Inside a telescopic arm a belt runs round two pulleys, and one of these must move by 5 mm to tension it. The piece wanted here carries that pulley's pin, which an M6 screw holds, and sits on a flat aluminium flange. Measured from the pulley's axis at mid-adjustment, the flange has M6 threads at 37 and 56 mm along the belt's direction. The belt's middle runs 14 mm off the flange, and each of its two runs pulls with up to 450 N. 600 are needed a year.

The pulley pulls with 2 x 450 = 900 N, 14 mm off the flange, so the piece is bent as well as pulled. A steel strip copes in little height: S235, 80 x 25 x 6 mm, laser-cut, tapped and zinc-plated.

The bending moment is 900 x 11 = 9,900 N mm about the strip's middle. At a slot, where 18.4 mm of width is left, that gives 9,900 / (18.4 x 6² / 6) = 90 N/mm², well under the steel's 235.

One M6 thread takes the pin's screw. Two slots, 6.6 mm wide and 11.6 mm long, give the 5 mm of adjustment over the flange's threads. Friction holds the setting: two M6 at 6 kN each with a coefficient of 0.15 hold 1.8 kN, twice the pull.

The model, in build123d:

```python
"""Doubler shoe."""

import math
from build123d import *

def pair(half, middle=0):
    return (middle - half, middle + half)


CLEAR = {3: 3.4, 4: 4.5, 5: 5.5, 6: 6.6, 8: 9, 10: 11, 16: 17.5}
SHOE_L, SHOE_W, SHOE_T, SHOE_SCREWS, SHOE_TRAVEL = (-12, 68), 25, 6, (37, 56), 5  # carries the upper pulley, and tensions its belt
ALONG = {"X": Vector(1, 0, 0), "Y": Vector(0, 1, 0), "Z": Vector(0, 0, 1)}
CUT = Mode.SUBTRACT


def spot(axis, place, at):
    a, b = place
    return Vector({"X": (at, a, b), "Y": (a, at, b), "Z": (a, b, at)}[axis])


def across(axis, at):
    return {"X": Plane.YZ.offset(at), "Y": Plane.XZ.offset(-at), "Z": Plane.XY.offset(at)}[axis]


def line_through(corners, closed=True):
    """Straights through the corners; a corner with a third number is rounded to that radius."""
    points, turns = [Vector(*c[:2]) for c in corners], []
    for k, (corner, here) in enumerate(zip(corners, points)):
        if len(corner) < 3 or not corner[2]:
            turns.append([here])
            continue
        back, on = (points[k - 1] - here).normalized(), (points[(k + 1) % len(points)] - here).normalized()
        half, radius = math.acos(back.dot(on)) / 2, corner[2]
        turns.append([here + back * radius / math.tan(half), here + (back + on).normalized() * (radius / math.sin(half) - radius), here + on * radius / math.tan(half)])
    edges = []
    for turn, following in zip(turns, turns[1:] + [turns[0] if closed else None]):
        if len(turn) == 3:
            edges.append(Edge.make_three_point_arc(*turn))
        if following and (turn[-1] - following[0]).length > 1e-6:
            edges.append(Edge.make_line(turn[-1], following[0]))
    return Wire(edges)


def oblong(first, second, radius=0):
    return [(first[0], second[0], radius), (first[1], second[0], radius), (first[1], second[1], radius), (first[0], second[1], radius)]


def prism(axis, corners, span, mode=Mode.ADD):
    """An outline, extruded along the axis over the span."""
    extrude(across(axis, min(span)) * Face(line_through(corners)), amount=abs(span[1] - span[0]), dir=ALONG[axis], mode=mode)


def rounds(axis, places, d, span, mode=Mode.ADD):
    add([Solid.make_cylinder(d / 2, abs(span[1] - span[0]), Plane(spot(axis, p, min(span)), z_dir=ALONG[axis])) for p in places], mode=mode)


def holes(axis, places, d, span):
    rounds(axis, places, d, span, CUT)


def around(place, first, second, radius=0):
    return oblong(pair(first / 2, place[0]), pair(second / 2, place[1]), radius)


with BuildPart() as shoe:
    prism("Z", oblong(SHOE_L, pair(SHOE_W / 2), 4), (0, SHOE_T))
    holes("Z", [(0, 0)], 6, (0, SHOE_T))
    for x in SHOE_SCREWS:
        prism("Z", around((x, 0), CLEAR[6] + SHOE_TRAVEL, CLEAR[6], CLEAR[6] / 2), (0, SHOE_T), CUT)

result = shoe.part
```
